- Holds the fixed ring of a rotating water seal against the turning one, and follows it as both wear.
- Datum: rear end z = 0.
- Guide: a 13 mm bore round the stem, ending in a wider spring pocket at z = 16. A stop face of 35.9 mm diameter lies at z = 26.
- Seal ring: carbide, 11 × 14 × 4 mm, running face at z = 35.
- Turning ring: carbide, 8 × 16 × 4 mm, its face also at z = 35.
- Spring: 17 mm outside, 14 mm inside, 32 N, pressing forward at z = 28.
- A fixed 4 mm dowel at radius 12.5 mm stops rotation.
- O-ring: 10.5 × 1.5.
- The head's chamber is 36 mm in diameter.
- Water at 138 bar, 45 L/min, flows through it. Wear travel 2 mm.
- 40 a year.

The water itself should close the seal, but not so hard that the rings burn. It pushes forward on the 13 mm guide bore (133 mm²) and back on the ring's 11 mm opening (95 mm²). The difference is 0.64 of the ring's face. The film between the rings lifts about half of that face, so roughly 115 N remains, plus the spring's 32 N.

The stem is 12.95 mm and 28 mm long, with the O-ring groove near its rear end. The bore through it is 8 mm, which leaves a wall of 1.35 mm under the groove and about 49 MPa of hoop stress there. 316 stainless, turned from bar, suits both load and water.

The head is 32 mm across and 4.8 mm thick. Its back takes the spring and meets the stop after 2 mm. The ring is shrunk into a 13.96 mm seat, 1.8 mm deep, and stands 2.2 mm proud. A 4.5 mm hole slides on the dowel.

Wear sets how far the ring stands proud. It takes the piston forward, away from the stop, until the head's front face meets the rim of the 16 mm turning ring and the seal opens. In a seat 3 mm deep the ring would stand 1 mm proud, and the piston could follow only 1 mm of wear, not the 2 mm needed. With the head's front at z = 32.8 it follows the 2 mm, and 0.2 mm is left for the tolerances of ring and seat.

The model, in OpenSCAD:

```openscad
// Seal piston. Names ending in _X are stations along the robot; the piston's rear end, z = 0, is at 380.

$fn = 96;
eps = 0.01;

// chamfers: the lead-in of bores and shaft ends, and the edges of rings
LEAD = 0.5;
RING_EDGE = 0.3;
O_GROOVE_W = 2;
O_GROOVE_DEPTH = 1.15;
WAY_D = 8;
PISTON_BORE = 13;
PISTON_D = 12.95;
PISTON_X = 380;
PISTON_O_RING_X = 385;
PISTON_HEAD_D = 32;
PISTON_HEAD_X = 408;
PISTON_PIN_R = 12.5;
PISTON_PIN_HOLE = 4.5;
NOSE_RING = [11, 14, 4];
// the ring is shrunk in with retaining compound; what stands proud is 2 for wear and 0.2 to spare
RING_SINK = 1.8;
RING_PRESS = 0.04;
FACE_X = 415;  // where the two rings run on each other

PISTON_PIN = [PISTON_PIN_R, 0];
PISTON_STEM = PISTON_HEAD_X - PISTON_X;
PISTON_L = FACE_X - NOSE_RING[2] + RING_SINK - PISTON_X;
PISTON_GROOVE_D = PISTON_BORE - 2 * O_GROOVE_DEPTH;
NOSE_SEAT_D = NOSE_RING[1] - RING_PRESS;
PISTON_OUTSIDE = [
    [PISTON_D / 2 - LEAD, 0],
    [PISTON_D / 2, 2 * LEAD],
    [PISTON_D / 2, PISTON_STEM],
    [PISTON_HEAD_D / 2 - RING_EDGE, PISTON_STEM],
    [PISTON_HEAD_D / 2, PISTON_STEM + RING_EDGE],
    [PISTON_HEAD_D / 2, PISTON_L - RING_EDGE],
    [PISTON_HEAD_D / 2 - RING_EDGE, PISTON_L]
];
NOSE_SEAT = [
    [NOSE_SEAT_D / 2 + RING_EDGE, PISTON_L],
    [NOSE_SEAT_D / 2, PISTON_L - RING_EDGE],
    [NOSE_SEAT_D / 2, PISTON_L - RING_SINK],
    [WAY_D / 2, PISTON_L - RING_SINK]
];

// A groove at z on a stem.
module ring_groove(land_d, floor_d, z, width = O_GROOVE_W) {
    rotate_extrude()
        translate([floor_d / 2, z - width / 2])
            square([(land_d - floor_d) / 2 + eps, width]);
}

module piston() {
    difference() {
        rotate_extrude()
            polygon(concat([[WAY_D / 2, 0]], PISTON_OUTSIDE, NOSE_SEAT));
        ring_groove(PISTON_D, PISTON_GROOVE_D, PISTON_O_RING_X - PISTON_X);
        translate([PISTON_PIN[0], PISTON_PIN[1], PISTON_STEM - eps])
            cylinder(d = PISTON_PIN_HOLE, h = PISTON_L - PISTON_STEM + 2 * eps);
    }
}

piston();
```
